We need the lengthwise beam that carries one track's rollers. I measure y to the rear and z up from the ground.

- Seven roller stub axles, 31.9 in diameter, pass right through it at z 155, from y -190 to 1460 in steps of 275.
- Two cross members 120 wide sit on its top at z 245, centred on y 400 and 1300. A post for the upper roller stands at y 900, and the final drive's cheeks stand on the front end.
- The rear idler is clamped to its inner side by three through bosses of 25 diameter at z 212, y 1240, 1310 and 1500.
- Track guides hang below from 16 mm bosses at y 200.5, 244.5, 1025.5 and 1069.5.

The track's inner face runs beneath it at z 70 between the end rollers. Beyond them it climbs to the idler and the drive sprocket, and lies at z 98 at y 1600 and at z 83 at y -235. The beam carries 24 kN, 12 at each cross member. At worst it balances on the roller at y 910. It lives in mud. 200 a year.

The worst case is the ridge: 12 kN at the front cross member, 510 mm from the roller at y 910, gives 6.1 kN m. A closed box also takes the twist from rollers that hang on one side, so I use rectangular tube, 60 x 140 with a 6 mm wall, in S355. Less the rounded corners and the axle holes, which lie 20 mm below its middle, its section modulus is about 63,000 mm³, and the stress is 97 MPa, which leaves room for shocks.

The tube stands from z 105 to 245, 35 mm above the track between the end rollers. It runs from y -235 to 1600, 45 mm ahead of the first axle and 140 mm behind the last.

The front end clears the climbing track by 22 mm, but a square rear end would clear it by only 7, and a lump that lifts the track there would press it onto the sawn edge. So a wedge comes off the bottom of the rear end, from nothing at y 1540 to 15 mm high at y 1600; that leaves about 20 mm.

Sawn tube needs only that cut and holes. Those for axles (32) and idler bosses (25) go through both walls, so each can be welded on both sides and holds its load as a couple across 60 mm. The 16 mm holes for the guides pierce the bottom wall only.

The part in FreeCAD (millimetres):

```python
"""Track beam."""

import FreeCAD as App
import Part
from FreeCAD import Vector

X = Vector(1, 0, 0)
Y = Vector(0, 1, 0)
Z = Vector(0, 0, 1)


def rounded_bar(x0, x1, y0, y1, z0, z1, r):
    """A bar along y with its four long edges rounded."""
    bar = Part.makeBox(x1 - x0, y1 - y0, z1 - z0, Vector(x0, y0, z0))
    return bar.makeFillet(r, [e for e in bar.Edges if abs(e.tangentAt(e.FirstParameter).dot(Y)) > 0.99])


def box_tube(x0, x1, y0, y1, z0, z1, wall):
    outer = rounded_bar(x0, x1, y0, y1, z0, z1, 2 * wall)
    return outer.cut(rounded_bar(x0 + wall, x1 - wall, y0, y1, z0 + wall, z1 - wall, wall))


BOSS_D = {6: 12, 8: 16}
CARCASS = 30
TREAD = 40
ROLLER_R = 85
ROLLER_STEP = 275
ROLLER_FIRST = -190
ROLLER_COUNT = 7
ROLLER_Z = TREAD + CARCASS + ROLLER_R
ROLLER_YS = [ROLLER_FIRST + k * ROLLER_STEP for k in range(ROLLER_COUNT)]
BEAM_W, BEAM_Z0, BEAM_Z1, BEAM_Y0, BEAM_Y1, BEAM_WALL = 60, 105, 245, -235, 1600, 6
WEDGE_L, WEDGE_H = 60, 15  # off the bottom of the rear end, clear of the climbing track

GUIDE_YS = (ROLLER_YS[1] + ROLLER_STEP / 2, ROLLER_YS[4] + ROLLER_STEP / 2)
SLIDE_BOLT_YS = (1240, 1310, 1500)
SLIDE_Z = 212

beam = box_tube(-BEAM_W / 2, BEAM_W / 2, BEAM_Y0, BEAM_Y1, BEAM_Z0, BEAM_Z1, BEAM_WALL)

cuts = [Part.makeCylinder(32 / 2, BEAM_W, Vector(-BEAM_W / 2, y, ROLLER_Z), X) for y in ROLLER_YS]
cuts += [Part.makeCylinder(BOSS_D[8] / 2, BEAM_WALL, Vector(0, y + dy, BEAM_Z0), Z) for y in GUIDE_YS for dy in (-22, 22)]
cuts += [Part.makeCylinder(25 / 2, BEAM_W, Vector(-BEAM_W / 2, y, SLIDE_Z), X) for y in SLIDE_BOLT_YS]

# the cutting wedge runs on past the tube on all sides
wedge = Part.makePolygon([
    Vector(-BEAM_W, BEAM_Y1 - 2 * WEDGE_L, BEAM_Z0 - WEDGE_H),
    Vector(-BEAM_W, BEAM_Y1 + WEDGE_L, BEAM_Z0 - WEDGE_H),
    Vector(-BEAM_W, BEAM_Y1 + WEDGE_L, BEAM_Z0 + 2 * WEDGE_H),
    Vector(-BEAM_W, BEAM_Y1 - 2 * WEDGE_L, BEAM_Z0 - WEDGE_H),
])
cuts.append(Part.Face(wedge).extrude(X * (2 * BEAM_W)))

result = beam.cut(cuts)
Part.show(result)
```
